Carts ride on a smooth stainless deck and must neither slide nor be scratched. Two runners, 300 mm apart on centres, will carry them.

Measure from the middle of the deck's length. The flat top reaches 697 mm toward a cart stop at the front, and nearly as far toward the tail. Three button-head screws hold the deck down along each runner's centre line, at −209.5, +369.5 and +482.5 mm (plus is toward the tail). Their heads are 10.5 mm wide and 3.3 mm high, and must stay reachable. A waiting cart's underside is 36 mm above the deck.

Each runner carries half of a 454 kg cart. An emergency stop slows the vehicle at 1.8 m/s² with a full cart, and harder with a light one. The deck is wiped with disinfectant every day. Quantity: 100 a year.

Holding a full cart at 1.8 m/s² takes a friction coefficient of 1.8 / 9.81 = 0.18. Rubber on a dry cart frame gives well over that; on a wet one, and with light carts, it has to be tried. I choose NBR sheet, 8 mm thick, bonded to the deck.

The strip is 85 mm wide and 1330 mm long, and ends about 32 mm short of the deck at both ends. Spread evenly, half a cart presses with only 0.02 N/mm², so the width is there to catch the frames of different carts.

Three 13 mm holes let the screws be turned with the strip in place. The heads sit 4.7 mm below its surface and can't touch a cart. 28 mm remain under a waiting cart. The corners are rounded to 4 mm against peeling.

The part in CadQuery (millimetres):

```python
"""Deck strip."""

import cadquery as cq

BULKHEAD_T = 10
MID_Y = 690
BACK_Y = 1325
GUIDE_OUT = 23
GUIDES_Y = (MID_Y + GUIDE_OUT, BACK_Y - BULKHEAD_T - GUIDE_OUT)
DECK_FRONT = 225
DECK_END = 1620
STRIP = (85, 1330, 8)
DECK_Y = (DECK_FRONT + DECK_END) / 2
TUBES_Y = (*GUIDES_Y, 1405)


strip = (
    cq.Workplane("XY")
    .box(*STRIP, centered=(True, True, False))
    .edges("|Z")
    .fillet(4)
    .faces(">Z")
    .workplane(origin=(0, 0, STRIP[2]))
    .pushPoints([(0, y - DECK_Y) for y in TUBES_Y])
    .hole(13)
)

result = strip
```
